The steering head of an orchard cart sits under a folded cover of 2 mm aluminium, and this piece closes its top. The cover is 230 mm wide, with its front 65 mm ahead of the steering axis, outside corners of 10 mm radius there, and sides that end 110 mm behind the axis against a back panel; its top edge falls forward by 5°. A 7 mm cable arches up over the axis into a cap with an 84 mm mouth and a 122 mm flange, held by three M4 on a 109 mm circle, one of them straight ahead. The cover slides on over that cable, so nothing may catch it from above; 300 a year, in rain and under branches.

The cover's top edge already has the slope, so the roof can be a flat plate. I cut it by laser from 2 mm 5052, like the cover, and weld it on along the front and both sides before coating.

It is 230 mm wide and 178 long. The front corners have the cover's 10 mm radius, so no edge stands out at the seam. At the rear it reaches 113 mm behind the axis, 3 past the sides, and so covers the joint with the back panel.

An 84 mm hole lets the cable's arch rise into the cap and leaves a ring 19 mm wide under the cap's flange for a gasket. The cap's three fixings are studs pressed into 4 mm holes, flush underneath. Screws from above would need nuts below, just where the cable passes. These holes are drilled after tumbling, because a rounded edge would hold a pressed stud badly.

The model, in build123d:

```python
"""Roof."""

import math
from build123d import *

BOX_W = 230
BOX_FRONT = 65
BOX_BACK = 110
BOX_T = 2
BOX_BEND = 8
ROOF_EAVE = 3
CAP_BORE = 84
CAP_PCD = 109
CAP_ANGLES = (30, 150, 270)
CAP_STUD = 4


def polar(radius, angles, centre=(0, 0)):
    return [(centre[0] + radius * math.cos(math.radians(a)), centre[1] + radius * math.sin(math.radians(a))) for a in angles]


CAP_SCREWS = polar(CAP_PCD / 2, CAP_ANGLES)
ROOF_FRONT, ROOF_BACK = BOX_FRONT, BOX_BACK + ROOF_EAVE

with BuildPart() as part:
    with BuildSketch() as outline:
        with Locations((0, (ROOF_BACK - ROOF_FRONT) / 2)):
            Rectangle(BOX_W, ROOF_BACK + ROOF_FRONT)
        fillet(outline.vertices().group_by(Axis.Y)[0], BOX_BEND + BOX_T)
        fillet(outline.vertices().group_by(Axis.Y)[-1], BOX_T)
        Circle(CAP_BORE / 2, mode=Mode.SUBTRACT)
        with Locations(*CAP_SCREWS):
            Circle(CAP_STUD / 2, mode=Mode.SUBTRACT)
    extrude(amount=BOX_T)

result = part.part
```
